Needed 3,000 times a year, this gear takes the drive from a small servo motor with a plain 1.0 mm shaft that ends 2.8 mm above the motor's face. It turns a 44-tooth wheel of module 0.3 and 20° pressure angle, cut with a profile shift of −0.3, whose axis is 7.95 mm away and whose teeth lie 1.7 to 2.7 mm above that face. The motor stalls at 8.0 mN·m and runs up to 33,000 rpm in grease, and the gear has a room 4.0 mm across, whose roof lies 3.1 mm above the motor's face; the motor's pilot fills the lowest 0.6 mm of it.

Centre distance and wheel leave 2 × 7.95 / 0.3 − 44 = 9 teeth. So few teeth would be badly undercut, so I shift the profile by +0.3, which matches the wheel and keeps the centres standard. The tip diameter becomes 3.48 mm.

The tooth force is 8.0 / 1.35 = 5.9 N, light enough for free-cutting brass, which turns, drills and hobs easily at this size. The bore is 0.98 mm, a press on the plain shaft, and leaves 0.57 mm under the tooth roots. To carry the stall torque the fit needs only 16 N / (0.15 × 4.4 mm²) = 24 MPa of pressure.

The length is 1.7 mm. Flush with the shaft's tip, the teeth overrun the wheel by 0.6 mm below and 0.1 mm above. Both ends of the bore are chamfered 0.15 mm, so either end can go on first.

CAD program (CadQuery, mm):

```python
"""Motor pinion. Z = 0 is its lower end, 1.1 mm above the motor's face."""

import math
import cadquery as cq

STAGES = [
    (0.3, 9, 44, 0.3, 0.018),
    (0.3, 12, 45, 0.4, 0.018),
    (0.3, 12, 45, 0.4, 0.012),
    (0.4, 13, 40, 0.3, 0.008),
]
PRESSURE_ANGLE = 20
PINIONS = [dict(module=m, teeth=small, shift=shift, backlash=backlash) for m, small, large, shift, backlash in STAGES]
MOTOR_PINION_L = 1.7
MOTOR_SHAFT_D = 1.0
MOTOR_PINION_BORE, MOTOR_LEAD_IN = MOTOR_SHAFT_D - 0.02, 0.15


def tip_d(module, teeth, shift, **_):
    return module * (teeth + 2 + 2 * shift)


def toothed(module, teeth, shift, backlash):
    """Outline of an involute gear, with one tooth on +X."""
    alpha = math.radians(PRESSURE_ANGLE)
    pitch_r = module * teeth / 2
    base_r, root_r = pitch_r * math.cos(alpha), pitch_r - module * (1.25 - shift)
    tip_r = tip_d(module, teeth, shift) / 2
    thickness = module * (math.pi / 2 + 2 * shift * math.tan(alpha)) - backlash

    def half_angle(r):
        roll = math.acos(min(base_r / r, 1))
        return thickness / (2 * pitch_r) + math.tan(alpha) - alpha - math.tan(roll) + roll

    def point(r, angle):
        return r * math.cos(angle), r * math.sin(angle)

    radii = [root_r + (tip_r - root_r) * k / 5 for k in range(6)]
    step = math.tau / teeth
    outline = cq.Workplane("XY").moveTo(*point(root_r, -half_angle(root_r)))
    for k in range(teeth):
        mid = k * step
        rising = [point(r, mid - half_angle(r)) for r in radii]
        falling = [point(r, mid + half_angle(r)) for r in reversed(radii)]
        outline = (
            outline.spline(rising[1:], includeCurrent=True)
            .threePointArc(point(tip_r, mid), falling[0])
            .spline(falling[1:], includeCurrent=True)
            .threePointArc(point(root_r, mid + step / 2), point(root_r, mid + step - half_angle(root_r)))
        )
    return outline.close()


def pinion(teeth, length, bore):
    """A bored pinion."""
    return toothed(**teeth).extrude(length).faces(">Z").workplane(origin=(0, 0, length)).hole(bore)


result = (
    pinion(PINIONS[0], MOTOR_PINION_L, MOTOR_PINION_BORE)
    .edges(cq.selectors.RadiusNthSelector(0))
    .chamfer(MOTOR_LEAD_IN)
)
```
